Every motor must carry its electrical data where a fitter can read it for the motor's whole life, in damp air and on a housing that runs warm. The place is a row of parallel aluminium ribs, 12 mm apart and 133 mm long, whose tips lie on a cylinder of 85 mm radius. The middle rib has two holes for 2.5 mm drive rivets, 59 mm apart along the motor's axis. The rivet heads are 4.6 mm across. Cooling air flows between the ribs and should not be blocked. Quantity: 20,000 a year.

Soft aluminium sheet, 1050-H14, doesn't rust and is easily marked; 0.5 mm is enough, since the ribs support it. The plate is 65 mm long, which leaves 3 mm from each rivet's centre to the end. It spans 20° of the 85 mm cylinder, about 30 mm, so it rests on three ribs and its edges overhang the outer two by less than 3 mm.

I roll it to the radius of the rib tips. Left flat, it would touch only the middle rib and rattle in the fan's air. The air still passes underneath, between the ribs. The rivet holes are 2.7 mm, 0.2 over the rivet, and well covered by its 4.6 mm head. Holes and outline are punched in one stroke, so they always agree, and the rolling follows.

A blank plate would tell the fitter nothing, and ink alone could wear off within the motor's life. So the motor's electrical data are stamped into the plate while it is still flat, about 0.1 mm deep and in characters 2 mm high. The lines run along the plate, in the 54 mm between the rivet heads; eight of them, 3.5 mm apart, take 26.5 mm of its 30 mm width. The model leaves the characters out, since the stamp is cut from the motor's data sheet, but a comment in it calls for them.

The model, in FreeCAD:

```python
"""Rating plate. A strip curved to the tips of the fins; its crest lies along y, with the underside at z = 0."""

import math

import FreeCAD as App
import Part
from FreeCAD import Vector

FIN_R = 85
PLATE_L = 65
PLATE_ARC = 20
PLATE_T = 0.5
PLATE_HOLE = 2.7
RIVET_SPAN = 59

outer_r = FIN_R + PLATE_T
half_arc = math.radians(PLATE_ARC / 2)
s, c = math.sin(half_arc), math.cos(half_arc)

y0 = -PLATE_L / 2
inner_left = Vector(-FIN_R * s, y0, FIN_R * c - FIN_R)
inner_right = Vector(FIN_R * s, y0, FIN_R * c - FIN_R)
outer_right = Vector(outer_r * s, y0, outer_r * c - FIN_R)
outer_left = Vector(-outer_r * s, y0, outer_r * c - FIN_R)

# Stamped before rolling, not modelled: the motor's electrical data, 0.1 mm deep, characters 2 mm high, between the rivet heads
profile = Part.Wire([
    Part.Arc(inner_left, Vector(0, y0, 0), inner_right).toShape(),
    Part.LineSegment(inner_right, outer_right).toShape(),
    Part.Arc(outer_right, Vector(0, y0, PLATE_T), outer_left).toShape(),
    Part.LineSegment(outer_left, inner_left).toShape(),
])
plate = Part.Face(profile).extrude(Vector(0, PLATE_L, 0))

holes = [
    Part.makeCylinder(PLATE_HOLE / 2, 3 * PLATE_T, Vector(0, y, -PLATE_T))
    for y in (-RIVET_SPAN / 2, RIVET_SPAN / 2)
]

result = plate.cut(holes)
Part.show(result)
```
